Each rotor of a folding aircraft sits on a boom held in two 16 mm clamps. The inner clamp grips the boom's first 22 mm and the outer one its last 18 mm; from the inner clamp's inner end to the outer clamp's outer end is 198 mm, and the rotor's axis is 24 mm further out. When the arm snaps open, the shock equals 75 N at the rotor, across the boom. Three motor leads with their plugs, a bundle 10.6 mm across, must slide through. An M2 screw in the middle of each clamp, from above at the inner end and from below at the outer, has to keep the rotor upright. The aircraft must stay light, and 60 booms are needed a year.

Bending at the inner clamp's mouth governs, 200 mm from the rotor: 75 N there makes 15 N m. A 16 mm tube with a 0.7 mm wall has a section modulus of 123 mm³, so the stress is 122 MPa. Drawn 7075-T6 yields near 500 MPa, which leaves a margin for knocks, and the tube weighs about 19 g.

The 14.6 mm bore passes the plugs with 4 mm to spare.

Making it takes a saw cut at 198 mm and two drilled holes. The 2.1 mm holes are 11 mm from the inner end, on top, and 9 mm from the outer end, underneath. Each goes through one wall only, and the clamp's screw in it stops the tube from turning. Both holes lie inside the clamps, away from the most stressed section.

The model, in build123d:

```python
"""Arm tube."""

from build123d import *

CLAMP_START = 18
CLAMP_END = 40
CLAMP_MID = (CLAMP_START + CLAMP_END) / 2
ARM_L, TUBE_D, TUBE_WALL = 240, 16, 0.7
MOUNT_START = -42
MOUNT_END = -24
MOUNT_MID = (MOUNT_START + MOUNT_END) / 2
TUBE_L = ARM_L + MOUNT_END - CLAMP_START
PEG_HOLE_D = 2.1
PEG_HOLES = [(CLAMP_MID - CLAMP_START, 1), (ARM_L + MOUNT_MID - CLAMP_START, -1)]  # along the tube, and above or below
UP = (Align.CENTER, Align.CENTER, Align.MIN)
CUT = Mode.SUBTRACT

with BuildPart() as part:
    Cylinder(TUBE_D / 2, TUBE_L, rotation=(0, 90, 0), align=UP)
    Cylinder(TUBE_D / 2 - TUBE_WALL, TUBE_L, rotation=(0, 90, 0), align=UP, mode=CUT)
    with Locations(*[(x, 0, side * TUBE_D / 2) for x, side in PEG_HOLES]):  # the peg screws keep the rotor upright
        Cylinder(PEG_HOLE_D / 2, TUBE_D, mode=CUT)

result = part.part
```
